A matched pair of ball bearings, 22 mm across, must be clamped in its bore by the outer rings, which may be touched only outside 18 mm diameter, against a peak of 513 N rearward and about 1 kN in a crash. From the pair's rear face, which can lie up to 0.25 mm too far forward, the bore runs on for 4 mm to a flat face with four M3 threads, 7.5 mm deep, on a 29 mm circle. A 12 mm spacer turns through the part from 0 to 7 mm and needs a 12 x 18 x 3 mm shaft seal round it; behind the spacer turns a lock nut, 17 mm over its corners, the surrounding housing has a 36 mm bore, and a shaft coupling begins at 14 mm. The yearly need is 800.

The part has to press on the bearings before its flange meets the block. The nose is therefore 4.4 mm long for a 4 mm recess, and a pair that is 0.25 mm short is still clamped with 0.15 mm to spare.

It is turned from 11SMnPb30 bar, drilled in a jig and blackened. The nose is 21.9 mm across and relieved to 18 mm inside, so only the outer ring is touched. The flange is 35 mm across, inside the 36 mm housing, and 4 mm thick.

The seal goes in from the rear, into an 18 mm seat that ends on a small lip 3 mm from the nose. The same bore clears the corners of the lock nut by 0.5 mm.

Four M3 screws share the thrust. At 513 N each carries 128 N, or 25 MPa on 5.03 mm², on top of its tightening. The 1 kN of a crash makes that 250 N, or 50 MPa, which is still little for a steel screw.

The part in CadQuery (millimetres):

```python
"""Retainer."""

import cadquery as cq

BLOCK_T = 22
LEAD_IN = 0.5
EDGE = 0.3
SPIGOT_L = 3
CLEARANCE = {2.5: 2.9, 3: 3.4, 4: 4.5, 5: 5.5}
BEARING_D = 22
BEARING_W = 7
SHOULDER_D, SHOULDER_L, LAND_D = 18, 1.5, 16  # the shoulders bear on the outer rings only; the seals stop on the lands
SPACER_L = 7
SEAL_D = 18
RETAINER_D, RETAINER_T, RETAINER_PCD = 35, 4, 29
RETAINER_LIP = 3  # from its nose to the rear seal
RETAINER_GAP = 0.4  # its nose still clamps a bearing pair that is 0.25 under width
RETAINER_THREAD = 3
BLOCK_END = BLOCK_T + SPIGOT_L
BEARING_END = SPACER_L + 2 * BEARING_W
RETAINER_NOSE_D, RETAINER_NOSE_L = BEARING_D - 0.1, BLOCK_END + RETAINER_GAP - BEARING_END
RETAINER_L = RETAINER_NOSE_L + RETAINER_T
RETAINER_PROFILE = [(RETAINER_NOSE_D - 2 * EDGE, 0), (RETAINER_NOSE_D, EDGE), (RETAINER_NOSE_D, RETAINER_NOSE_L), (RETAINER_D, RETAINER_NOSE_L),
                    (RETAINER_D, RETAINER_L - EDGE), (RETAINER_D - 2 * EDGE, RETAINER_L)]
RETAINER_SEAT = [(SEAL_D + 2 * LEAD_IN, RETAINER_L), (SEAL_D, RETAINER_L - 1), (SEAL_D, RETAINER_LIP), (LAND_D, RETAINER_LIP)]
RETAINER_SHOULDER = [(SHOULDER_D, 0), (SHOULDER_D, SHOULDER_L), (LAND_D, SHOULDER_L)]


def turned(outline, bore=0):
    """Half section between an outline and a plain bore, revolved about z."""
    closing = [(bore, outline[-1][1]), (bore, outline[0][1])]
    points = [(d / 2, z) for d, z in [*outline, *closing]]
    return cq.Workplane("XZ").polyline(points).close().revolve(360, (0, 0, 0), (0, 1, 0))


retainer = (
    turned(RETAINER_PROFILE, LAND_D)
    .cut(turned(RETAINER_SHOULDER))
    .cut(turned(RETAINER_SEAT))
    .faces(">Z")
    .workplane(origin=(0, 0, 0))
    .polarArray(RETAINER_PCD / 2, 45, 360, 4)
    .hole(CLEARANCE[RETAINER_THREAD])
)

result = retainer
```
